- Holds a small servo motor behind a robot's wrist, and lets its belt be tensioned.
- Datum: the wrist centre; x along the driven axis, z toward the tool.
- Wrist housing: back face at z = -88, with M4 threads at x = -26 and -10, y = 15.9 and 55.9.
- Motor: axis along x, at y = 35.9, z = -127. Its 60 mm square flange faces -x, at x = -38. Pilot 50 mm, 2.5 high; four M5 screws on a 70 mm circle. It weighs 1.3 kg, centred near x = 8.
- A 60 mm square nut plate, 4.76 thick, with a 44 mm opening for the pulley, takes those screws from the other side.
- The belt runs at x = -55 and pulls up to 100 N, mostly toward +z. It needs 3 mm of adjustment.
- Between housing and motor there are 9 mm with the adjustment at its middle.
- Inside a sealed arm; 40 a year.

Two flat faces at a right angle are all that this job needs, so I fold the part from 3.04 mm DC01 and zinc it. Milling it from solid would waste most of the block.

The foot lies on the housing with four 4.5 mm holes. The other leg, 60 mm wide like the motor, hangs down 71 mm. The pilot's opening and the four screw holes are slots, 3 mm longer than wide along z, so the motor slides to tension the belt.

The 50.3 mm pilot slot leaves a strip of 4.85 mm on each side. The belt pulls 16 mm outside the sheet's middle, and the motor's weight of 13 N hangs 48 mm inside it. With the tool up, both bend the sheet the same way: 100 N x 16 mm and 13 N x 48 mm on those two strips give about 149 MPa, and DC01 may yield at 140. That counts no help from the motor's flange and the nut plate, which clamp the strips between them. The strips need that help: the nut plate has 8 mm on each side of its opening, and would carry the whole moment alone at about 37 MPa.

The sheet and the M4 heads take 7 mm of the 9 between housing and motor. The remaining 2 mm cover the 1.5 mm that the motor can move that way.

The model, in build123d:

```python
"""Motor bracket."""

import math
from collections import namedtuple
from build123d import *

ADD = Mode.ADD
CUT = Mode.SUBTRACT
PITCH = {3: 0.5, 4: 0.7, 5: 0.8, 6: 1.0, 8: 1.25, 10: 1.5, 12: 1.75, 16: 1.5, 20: 1.5}
TAP_DRILL = {3: 2.5, 4: 3.3, 5: 4.2, 6: 5.0, 8: 6.8, 10: 8.5, 12: 10.2, 16: 14.5, 20: 18.5}
CLEAR = {3: 3.4, 4: 4.5, 5: 5.5, 6: 6.6, 8: 9.0, 10: 11.0, 12: 13.5}
SHEET_3 = 3.04
DRILL_POINT = 0.3  # of the diameter
LEAD = 0.5  # lead-in chamfers
CORD_GROOVE = (3.2, 1.95)
Holes = namedtuple("Holes", "on spots d depth kind through head", defaults=("drill", False, None))
Holes.__doc__ = "Holes into a plane. kind: drill, tap, ream or sink; head: (diameter, depth) of a counterbore, or a countersink's diameter."
Recess = namedtuple("Recess", "on hole d top floor")
Recess.__doc__ = "A screw seat that is faced from behind, through a hole."
Slot = namedtuple("Slot", "on length width depth")
Slot.__doc__ = "A slot with round ends, along the plane's x axis."
Arc = namedtuple("Arc", "on r width start end depth")
Arc.__doc__ = "A slot with round ends, along a circle about the plane's origin from one angle to another."
Groove = namedtuple("Groove", "on path")
Groove.__doc__ = "An O-ring's groove in a plane, along a closed wire."


def circle_of(pcd, n, start=0.0):
    return [(pcd / 2 * math.cos(a), pcd / 2 * math.sin(a)) for a in (math.radians(start + 360 * k / n) for k in range(n))]


def mirrored(spots):
    """The same spots, seen from the plane's other side."""
    return [(x, -y) for x, y in spots]


def flipped(on, z=0.0):
    """The plane at height z of another, facing the other way."""
    return Plane(on.from_local_coords((0, 0, z)), on.x_dir, -on.z_dir)


def along_x(x, y=0.0, z=0.0, way=1):
    return Plane((x, y, z), (0, 1, 0), (way, 0, 0))


def spun(profile, on=Plane.XY):
    """A solid of revolution about the plane's normal, from (diameter, height) corners."""
    face = Face(Wire.make_polygon([on.from_local_coords((d / 2, 0, z)) for d, z in profile]))
    return Solid.revolve(face, 360, Axis(on.origin, on.z_dir))


def turned(profile, on=Plane.XY, mode=ADD):
    add(spun(profile, on), mode=mode)


def tube(outer, inner, z0, z1, on=Plane.XY, mode=ADD):
    turned([(inner, z0), (outer, z0), (outer, z1), (inner, z1)], on, mode)


def stadium(length, width):
    with BuildSketch() as shape:
        SlotOverall(length, width)
    return shape.face()


def arc_slot(r, width, start, end):
    with BuildSketch() as shape:
        if end - start < 360:
            SlotArc(Edge.make_circle(r, start_angle=start, end_angle=end), width)
        else:
            Circle(r + width / 2)
            Circle(r - width / 2, mode=CUT)
    return shape.face()


def hole_profile(h):
    top = [(0, 0), (h.d, 0)]
    if h.kind == "sink":
        top = [(0, 0), (h.head, 0), (h.d, (h.d - h.head) / 2)]
    elif h.head:
        top = [(0, 0), (h.head[0], 0), (h.head[0], -h.head[1]), (h.d, -h.head[1])]
    if h.through:
        return top + [(h.d, -h.depth), (0, -h.depth)]
    core, deep = drilled(h)
    step = [(h.d, -h.depth), (core, -h.depth)] if core != h.d else []
    return top + step + [(core, -deep), (0, -deep - DRILL_POINT * core)]


def drilled(h):
    """Diameter and full depth of the drill that goes first."""
    if h.kind == "tap":
        return TAP_DRILL[h.d], h.depth + 2 * PITCH[h.d]
    return (round(h.d - 0.2, 1), h.depth + 1) if h.kind == "ream" else (h.d, h.depth)


def machine(*features):
    """Cuts holes, slots, arcs, grooves, rings and recesses from the part that is being built."""
    for f in features:
        if isinstance(f, Holes):
            add([spun(hole_profile(f), Plane(f.on.from_local_coords((x, y, 0)), f.on.x_dir, f.on.z_dir)) for x, y in f.spots], mode=CUT)
        elif isinstance(f, Slot):
            extrude(f.on * stadium(f.length, f.width), f.depth, dir=-f.on.z_dir, mode=CUT)
        elif isinstance(f, Arc):
            extrude(f.on * arc_slot(*f[1:5]), f.depth, dir=-f.on.z_dir, mode=CUT)
        elif isinstance(f, Groove):
            outside, inside = (f.path.offset_2d(way * CORD_GROOVE[0] / 2) for way in (1, -1))
            extrude(f.on * Face(outside, [inside]), CORD_GROOVE[1], dir=-f.on.z_dir, mode=CUT)
        elif isinstance(f, Recess):
            tube(f.d, 0, f.floor, f.top, f.on, CUT)
        else:
            tube(f.outer, f.inner, f.floor, f.top + 0.5, f.on, CUT)
            if f.lead is not None:
                d, way = (f.outer, 1) if f.wall == "bore" else (f.inner, -1)
                turned([(d - way, f.lead - LEAD - 0.5), (d + way * 2 * (LEAD + 0.2), f.lead + 0.2), (d - way, f.lead + 0.2)], f.on, CUT)


WRIST_FACE = -88
BELT_C = 132
BELT_TURN = 15.8
SERVO_5 = (60, 97, 6, 50, 11, 70, 5, 4)
MOTOR_5_FACE = 38
BELT_TAKE_UP = 3
BRACKET_END = -2
MOTOR_5 = along_x(-MOTOR_5_FACE, BELT_C * math.sin(math.radians(BELT_TURN)), -BELT_C * math.cos(math.radians(BELT_TURN)), -1)
MOTOR_5_SCREWS, BRACKET_SCREWS = circle_of(SERVO_5[5], 4, 45), [(x, MOTOR_5.origin.Y + y) for x in (-26, -10) for y in (-20, 20)]
WRIST_BACK = flipped(Plane.XY, WRIST_FACE)


def bracket_slots():
    """About the motor's axis. The motor slides along y in them to tension the belt."""
    with BuildSketch() as slots:
        SlotOverall(SERVO_5[3] + 0.3 + BELT_TAKE_UP, SERVO_5[3] + 0.3, rotation=90)
        with Locations(*MOTOR_5_SCREWS):
            SlotOverall(CLEAR[5] + BELT_TAKE_UP, CLEAR[5], rotation=90)
    return slots.faces()


BRACKET_W, BRACKET_TIP, BRACKET_CORNER = SERVO_5[0], 32, 6  # its tip lies so far beyond the motor's axis

t, back, tip = SHEET_3, -MOTOR_5_FACE - SHEET_3, MOTOR_5.origin.Z - BRACKET_TIP
with BuildPart() as bracket:
    with BuildSketch(Plane.XZ.offset(-MOTOR_5.origin.Y)) as section:
        Polygon((back, WRIST_FACE), (back, tip), (back + t, tip), (back + t, WRIST_FACE - t), (BRACKET_END, WRIST_FACE - t), (BRACKET_END, WRIST_FACE), align=None)
        for at, radius in (((back, WRIST_FACE), 2 * t), ((back + t, WRIST_FACE - t), t)):
            fillet(section.vertices().sort_by_distance(at)[0], radius)
    extrude(amount=BRACKET_W / 2, both=True)
    fillet(bracket.edges().filter_by(Axis.X).group_by(Axis.Z)[0], BRACKET_CORNER)
    extrude([MOTOR_5 * slot for slot in bracket_slots()], t, dir=MOTOR_5.z_dir, mode=CUT)
    machine(Holes(WRIST_BACK.offset(t), mirrored(BRACKET_SCREWS), CLEAR[4], t, through=True))

result = bracket.part
```
